At the very front of an unmanned aircraft, an airspeed probe has to be held on the axis of two thin nose shells and its hose led inside. The shells end in an octagonal rim 26 mm wide and 32 mm high outside, with flats of 12 mm above and below and 16 mm at the sides; their wall is 1.2 mm and they widen aft, at first by 0.47 mm a side per millimetre. The probe is a 9.525 mm round bar that projects 77 mm, with a hose nipple up to 5.9 mm across and a 4 mm hose behind it; it sees sun, rain and 30 m/s of air, which loads it with less than 1 N, and 40 sets are built a year.

This piece joins an octagon to a round bar under almost no load, in numbers that pay for no mould. It is printed solid in ASA, which stands sunlight.

Behind the rim a plug about 14 mm long follows the inside of the shells with a 0.2 mm gap for adhesive. It flares with them, so it is trapped once the two shells close round it.

Ahead of the rim the body tapers over 17 mm to an octagon 13 mm across. That leaves about 1.6 mm of wall round the probe's bore at the thinnest place.

The bore is 9.7 mm wide and 20 mm deep, two probe diameters, which keeps the probe straight while its adhesive sets. It then narrows to 7 mm: the step stops the probe at the right depth, and the hose and nipple still pass.

CAD program (CadQuery, mm):

```python
"""Nose tip. The probe's sleeve, bonded between the nose shells.
x runs aft and z up, in the aircraft's own places: the shells' rim is at x = -245, the probe's axis at y = 0, z = 222."""

import math
import cadquery as cq

NOSE_ROWS = [(-245, 13, 6, 206, 214, 230, 238), (-200, 31, 13, 186, 198, 244, 261), (-150, 45, 19, 170, 188, 258, 281), (-100, 56, 23, 159, 181, 270, 296),
             (0, 68, 28, 146, 175, 285, 317), (100, 73, 30, 141, 174, 295, 330), (250, 74, 31, 139, 174, 305, 343), (495, 74, 31, 138, 174, 314, 354)]
NOSE_X = NOSE_ROWS[0][0]
SHELL, CHINE_R, RIDGE = 1.2, 4, 1.5  # RIDGE: the draft of back and belly
NOSE_AXIS_Z = 222
NOSE_TIP_L = 17
PROBE_D = 9.525
PROBE_SEAT = 20


def rod(x, length, d):
    """A round bar on the probe's axis, running aft from x."""
    return cq.Workplane("YZ", origin=(x, 0, NOSE_AXIS_Z)).circle(d / 2).extrude(length)


def between(rows, x):
    """The row at x, on curves through the rows that never overshoot them."""
    rates = [[(v - u) / (b[0] - a[0]) for u, v in zip(a, b)] for a, b in zip(rows, rows[1:])]
    slopes = [rates[0], *([2 * p * q / (p + q) if p * q > 0 else 0 for p, q in zip(a, b)] for a, b in zip(rates, rates[1:])), rates[-1]]
    slopes[0] = [2 * p - q for p, q in zip(rates[0], slopes[1])]
    k = min(max(sum(r[0] <= x for r in rows) - 1, 0), len(rows) - 2)
    h = rows[k + 1][0] - rows[k][0]
    t = (x - rows[k][0]) / h
    return [(1 + 2 * t) * (1 - t) ** 2 * a + t * (1 - t) ** 2 * h * p + t * t * (3 - 2 * t) * b + t * t * (t - 1) * h * q
            for a, b, p, q in zip(rows[k], rows[k + 1], slopes[k], slopes[k + 1])]


def corners(row, inset=0):
    """The right half of a row's octagon, from keel to ridge."""
    _, wide, flat, belly, low, high, back = row
    points = [cq.Vector(*p) for p in ((0, belly - RIDGE * flat / 30), (flat, belly), (wide, low), (wide, high), (flat, back), (0, back + RIDGE * flat / 30))]
    inward = [cq.Vector(0, 0, 1).cross(b - a).normalized() for a, b in zip(points, points[1:])]
    moves = [cq.Vector(0, 1 / inward[0].y), *((m + n) * (1 / (1 + m.dot(n))) for m, n in zip(inward, inward[1:])), cq.Vector(0, 1 / inward[-1].y)]
    return [p + move * inset for p, move in zip(points, moves)]


def octagon(row, x, inset=0):
    """The row's whole outline at x, with its chines rounded."""
    half = corners(row, inset)
    ring = half + [cq.Vector(-p.x, p.y) for p in half[-2:0:-1]] + half[:1]
    reach = min(CHINE_R, row[2] / 3)
    path = cq.Workplane("YZ", origin=(x, 0, 0)).moveTo(half[0].x, half[0].y)
    for a, b, c in zip(ring, ring[1:], ring[2:]):
        if b is half[-1]:
            path = path.lineTo(b.x, b.y)
            continue
        start, end = b + (a - b).normalized() * reach, b + (c - b).normalized() * reach
        path = path.lineTo(start.x, start.y).bezier([(b.x, b.y), (end.x, end.y)], includeCurrent=True)
    return path.close().val()


def nose_wall(x):
    """The shell's wall as measured across the aircraft."""
    return SHELL * math.hypot(1, between(NOSE_ROWS, x + 1)[1] - between(NOSE_ROWS, x)[1])


plug = NOSE_X + 12
inner = [octagon(between(NOSE_ROWS, x), x, nose_wall(x) + 0.2) for x in (NOSE_X - 0.3, plug)]
small = (0, 6.5, 3, NOSE_AXIS_Z - 6.5, NOSE_AXIS_Z - 3, NOSE_AXIS_Z + 3, NOSE_AXIS_Z + 6.5)
outer = [octagon(small, NOSE_X - NOSE_TIP_L), *(octagon(NOSE_ROWS[0], NOSE_X - d) for d in (1.5, 0.3))]

result = (
    cq.Workplane(obj=cq.Solid.makeLoft(inner, True))
    .union(cq.Workplane(obj=cq.Solid.extrudeLinear(inner[-1], [], cq.Vector(2, 0, 0))))
    .union(cq.Workplane(obj=cq.Solid.makeLoft(outer, True)))
    .cut(rod(NOSE_X - NOSE_TIP_L, PROBE_SEAT, PROBE_D + 0.2))
    .cut(rod(NOSE_X, plug + 2 - NOSE_X, 7))
)
```
